The orbiting parts of a scroll pump, 950 g on a circle of 2.5 mm radius, shake it at 3,300 rpm unless weights on the shaft cancel them. Three identical ones do this, two side by side ahead of the motor and one behind it turned half round, so each must supply 950 × 2.5 = 2,375 g·mm, within a few per cent. They sit on a shaft of 15.97 mm diameter with a key 5 mm wide that reaches 10 mm from the shaft's axis, are clamped endwise between flat rings and sleeves, and have room for 33.5 mm radius and 18 mm length each, in dry room air; with 3,000 pumps a year, 9,000 are needed.

Nine thousand a year of one flat shape suit pressing and sintering, so the weight has the same section along its whole 17.5 mm and needs no cutting afterwards.

It is a half disc of 31.5 mm radius joined to a round boss of 12.5 mm radius. At 6.8 g/cm³ this gives 2/3 × (31.5³ − 12.5³) × 17.5 × 0.0068 = 2,320 g·mm. The keyway takes a little more, so it ends about 3% under the target. At least 2 mm of air stays round it.

The keyway lies in the heavy half, where there is metal to spare; on the other side the boss keeps a full wall of 4.4 mm.

A sintered bore varies, so it is 16.1 mm wide, with a slot of 5.15 mm. The play lets the weight sit 0.065 mm off centre. At about 190 g that is 12 g·mm, or half a per cent. The outline's four corners are rounded to 2 mm, as sharp ones fill badly and wear the die.

CAD program (CadQuery, mm):

```python
"""Counterweight."""

import cadquery as cq

SHAFT_D = 16
WEIGHT_R = 31.5
WEIGHT_HUB = 12.5
WEIGHT_T = 17.5
KEY_SLOT = 5.05
KEY_HUB = 2.3
SINTER_PLAY = 0.1


def keyed_bore(play=0):
    key = (
        cq.Workplane("XY")
        .box(SHAFT_D / 2 + KEY_HUB, KEY_SLOT + play, WEIGHT_T, centered=(False, True, False))
        .edges("|Z")
        .fillet(0.2)
    )
    return cq.Workplane("XY").circle((SHAFT_D + play) / 2).extrude(WEIGHT_T).union(key)


def weight_outline():
    hub = cq.Workplane("XY").circle(WEIGHT_HUB).extrude(WEIGHT_T)
    return (
        cq.Workplane("XY")
        .moveTo(0, -WEIGHT_R)
        .threePointArc((WEIGHT_R, 0), (0, WEIGHT_R))
        .close()
        .extrude(WEIGHT_T)
        .union(hub)
        .edges("|Z")
        .filter(lambda e: abs(e.Center().x) < 0.01)
        .fillet(2)
    )


weight = weight_outline().cut(keyed_bore(SINTER_PLAY))

result = weight
```
